Job: guide the rear end of a hand-turned capacitor shaft in an insulating end plate. The shaft turns half a turn at a time, a few thousand times in its life, lightly greased.

Measured from the end plate's inside face:
- End plate: moulded plastic, 4.5 mm thick, with a reamed 8.0 mm hole. The part goes in from the inside and must stay without further fixing.
- Shaft pin: 3.95 mm in diameter, nickel-plated brass, reaching from a shoulder 2 mm inside the face to 5.5 mm outside it.
- A contact spring lies against that shoulder. Its near side is 1.7 mm from the face; leave it 0.5 mm free. It rests on the end plate 8 mm below the axis.
- Radial load up to 5 N when someone leans on the knob; the shaft's front end takes the axial force.

6,000 a year, indoors.

Load and speed are small: 5 N on a bore 4 mm wide and 5.5 mm long is 0.23 MPa. What matters is a round bore that stays true in a plastic plate. I turn the bearing from C360 brass and nickel-plate it.

The bore is 4.0 mm, which gives the pin 0.05 mm of play. The outside is 8.04 mm, a light press in the 8.0 mm hole, and the last 0.4 mm tapers to 7.2 mm so that it starts straight.

A flange of 9.5 mm diameter stops it against the inside face and sets its depth. The flange is only 1 mm thick, because the contact spring passes in front of it: 0.7 mm stays free, against the 0.5 asked. The body ends flush with the end plate's outer face.

The model, in FreeCAD:

```python
"""Rear bearing."""

import FreeCAD as App
import Part
from FreeCAD import Vector

BUSH_D = 9.525
END_T = 4.5
SEAT_D = 8
TIGHT = 0.04
REAR_BORE = 4
BEARING_T = 1


def turned(*profile):
    """A solid of revolution about z, from (diameter, z) corners."""
    points = [Vector(d / 2, 0, z) for d, z in profile]
    face = Part.Face(Part.makePolygon(points + points[:1]))
    return face.revolve(Vector(0, 0, 0), Vector(0, 0, 1), 360)


BEARING = [(BUSH_D, -BEARING_T), (BUSH_D, 0), (SEAT_D + TIGHT, 0), (SEAT_D + TIGHT, END_T - 0.4), (SEAT_D - 0.8, END_T)]
outline = BEARING
bore = REAR_BORE

result = turned((bore, outline[0][1]), *outline, (bore, outline[-1][1]))
Part.show(result)
```
